Design the piston for a 25 mm pneumatic cylinder with 30 mm stroke. Datum: its front face, which a 2.5 mm disc covers.

The rod's end passes through that disc and reaches 15 mm into the piston: first 3.5 mm of plain shank, 8.45 mm in diameter, which must centre it, then M8 from 5 mm on. The disc also holds a ring magnet, 24 x 16 x 5 mm, around the piston's front.

It carries one double-acting seal, 25 x 19 x 2.1 mm, and one split plastic guide ring, 25 x 22 x 4 mm. No air may pass through along the thread.

When retracted, the cylinder's end cap is 25.8 mm behind the datum. Air enters from the side through a 4.2 mm hole centred 23.5 mm behind it. Pressure is 7 bar, or 344 N; proof is 10.5 bar. Each slide has two pistons, so 2,400 a year.

All features but two flats are round, so it is turned from 6061-T6 bar, and the flats are milled for a spanner, 17 mm across.

At 22.5 mm long it keeps 3.3 mm from the end cap. The air hole then opens partly beside the piston's rear end, so that end is a boss of only 20 mm, which leaves a 2.5 mm ring for the air to enter.

The body is 24.5 mm in diameter, a quarter millimetre clear of the bore all round; the guide ring does the running, in a groove 4.2 wide with a 22 mm root. The seal groove is 2.5 wide with a 19 mm root. In front, a 15.75 mm spigot, 5.25 long, takes the magnet with a little play, so that the disc does not crush it.

An 8.5 mm bore centres the rod before the M8 thread begins. The thread is blind, and 2.5 mm of solid floor behind its drill hole keeps the air back. That hole, 6.8 mm wide and 20 mm deep, must be finished with a flat-bottomed drill, as it is drawn: a usual 118° point at full depth would go 2 mm deeper and leave only 0.5 mm in the middle.

The part in CadQuery (millimetres):

```python
"""Piston. Origin: the rear face. Boss with flats, grooves for wear ring and seal, spigot for the magnet; the thread is blind, so no air passes it."""

import cadquery as cq

PITCH = {4: 0.7, 5: 0.8, 6: 1.0, 8: 1.25, 20: 1.5}  # ISO metric threads; M20 is fine
BREAK = 0.3  # broken edges and mouths
ROD_STUD = 8
STUD_PILOT_D = 8.5
PISTON_D, PISTON_L, PISTON_BOSS_D, PISTON_BOSS_L, PISTON_FLATS = 24.5, 22.5, 20, 4, 17
PISTON_PILOT_L, PISTON_TAPPED = 5.5, 17.5
PISTON_GROOVE_D, PISTON_GROOVE_AT, PISTON_GROOVE_W = 19, 12, 2.5  # for a slim double-acting pneumatic seal, 25 x 19 x 2.1
WEAR_GROOVE_D = 22
WEAR_GROOVE_AT = 5.5
WEAR_GROOVE_W = 4.2
MAGNET_BORE = 16
MAGNET_T = 5
MAGNET_PLAY = 0.25
SIDES = (1, -1)
ON_BASE = (True, True, False)


def pilot_depth(size, depth):
    """A tap drill runs two pitches past its thread."""
    return depth + 2 * PITCH[size]


def tap_drill(size):
    return round(size - PITCH[size] + 0.01, 1)


def ring_groove(outside_d, root_d, start, width):
    return [(outside_d / 2, start), (root_d / 2, start), (root_d / 2, start + width), (outside_d / 2, start + width)]


r, boss, spigot = PISTON_D / 2, PISTON_BOSS_D / 2, (MAGNET_BORE - MAGNET_PLAY) / 2
shoulder = PISTON_L - MAGNET_T - MAGNET_PLAY
flats = (
    cq.Workplane("XY")
    .pushPoints([(side * (PISTON_FLATS + PISTON_D) / 2, 0) for side in SIDES])
    .box(PISTON_D, PISTON_D, PISTON_BOSS_L, centered=ON_BASE)
)
piston = (
    cq.Workplane("XZ")
    .polyline([(0, 0), (boss - BREAK, 0), (boss, BREAK), (boss, PISTON_BOSS_L), (r - BREAK, PISTON_BOSS_L), (r, PISTON_BOSS_L + BREAK),
               *ring_groove(PISTON_D, WEAR_GROOVE_D, WEAR_GROOVE_AT, WEAR_GROOVE_W), *ring_groove(PISTON_D, PISTON_GROOVE_D, PISTON_GROOVE_AT, PISTON_GROOVE_W),
               (r, shoulder - BREAK), (r - BREAK, shoulder), (spigot, shoulder), (spigot, PISTON_L - BREAK), (spigot - BREAK, PISTON_L), (0, PISTON_L)])
    .close()
    .revolve(360, (0, 0, 0), (0, 1, 0))
    .faces(">Z").workplane().hole(ROD_STUD, PISTON_TAPPED)
    .faces(">Z").workplane().hole(tap_drill(ROD_STUD), pilot_depth(ROD_STUD, PISTON_TAPPED))
    .faces(">Z").workplane().hole(STUD_PILOT_D, PISTON_PILOT_L)
    .faces(">Z").edges(cq.selectors.RadiusNthSelector(0)).chamfer(BREAK)
    .cut(flats)
)

result = piston
```
